A bench printer of about 90 kg, loaded, stands on four rubber feet. This part runs across under its floor pan, once at the front and once at the rear, and takes the feet.

- Datum: the machine's middle and the pan's underside, which is 36 mm above the table.
- Feet: 40 mm across and 16 mm high, with an M6 stud 10 mm long, at 355 mm to each side of the middle.
- The pan reaches 408 mm to each side. Cabinet walls stand on it 187 mm from the middle.
- Front to rear there are 59 mm of room, between screw heads under the pan and the pan's skirt.
- If the table is uneven, two diagonal feet carry everything: allow 450 N on one foot.
- It becomes part of a welded, powder-coated steel body.
- 600 a year.

Pan height less foot height leaves exactly 20 mm, so I take 40 x 20 mm box tube with a 2.5 mm wall, laid flat. Mild steel S235 welds to the pan and is coated with it.

If one foot carries 450 N and the cabinet wall is the nearest support, the moment is 450 x 168 = 75,600 N mm. With its rounded corners the tube has a section modulus of 1540 mm³, which gives 49 MPa without any help from the pan.

The tube is sawn to 770 mm, which leaves 30 mm beyond each foot's centre and stays inside the pan. Each foot gets an M6 thread in the lower wall only. Two and a half turns are enough, because the foot's broad face carries the weight and the thread merely keeps it in place. The 10 mm stud ends inside the tube.

CAD program (build123d, mm):

```python
"""Cross tube. x = 0 is the machine's middle, y = 0 the tube's own centreline; z = 0 is the tube's underside, 20 mm below the pan's."""

from build123d import *

X, Y, Z = Vector(1, 0, 0), Vector(0, 1, 0), Vector(0, 0, 1)


def grid(xs, ys):
    return [(x, y) for x in xs for y in ys]


def both(size, middle=0):
    return middle - size, middle + size


M6 = 6
TUBE_W = 40
TUBE_H = 20
TUBE_WALL = 2.5
TUBE_X = 385
FOOT_X = 355
CUT = Mode.SUBTRACT
UPRIGHT = (Align.CENTER, Align.CENTER, Align.MIN)


def spots(points, way, level):
    """Points (the two other coordinates, in the order x, y, z) on the plane square to way at that level."""
    return [(level, u, v) if way.X else (u, level, v) if way.Y else (u, v, level) for u, v in points]


def facing(point, way, x_dir=None):
    return Plane(point, x_dir=x_dir or (Y if way.X else X), z_dir=way).location


def pegs(d, points, way, level, length, mode=Mode.ADD):
    with Locations(*[facing(p, way) for p in spots(points, way, level)]):
        Cylinder(d / 2, length, align=UPRIGHT, mode=mode)


def holes(d, points, way, level, depth):
    pegs(d, points, way, level, depth, CUT)


def windows(sizes, radius, points, way, level, depth, mode=CUT):
    with BuildSketch(*[Plane(facing(p, way)) for p in spots(points, way, level)]) as window:
        RectangleRounded(*sizes, radius)
    extrude(window.sketch, depth, dir=way, mode=mode)


with BuildPart() as tube:
    windows((TUBE_W, TUBE_H), 2 * TUBE_WALL, [(0, TUBE_H / 2)], X, -TUBE_X, 2 * TUBE_X, Mode.ADD)
    windows((TUBE_W - 2 * TUBE_WALL, TUBE_H - 2 * TUBE_WALL), TUBE_WALL, [(0, TUBE_H / 2)], X, -TUBE_X, 2 * TUBE_X)
    holes(M6, grid(both(FOOT_X), [0]), Z, 0, TUBE_WALL)

result = tube.part
```
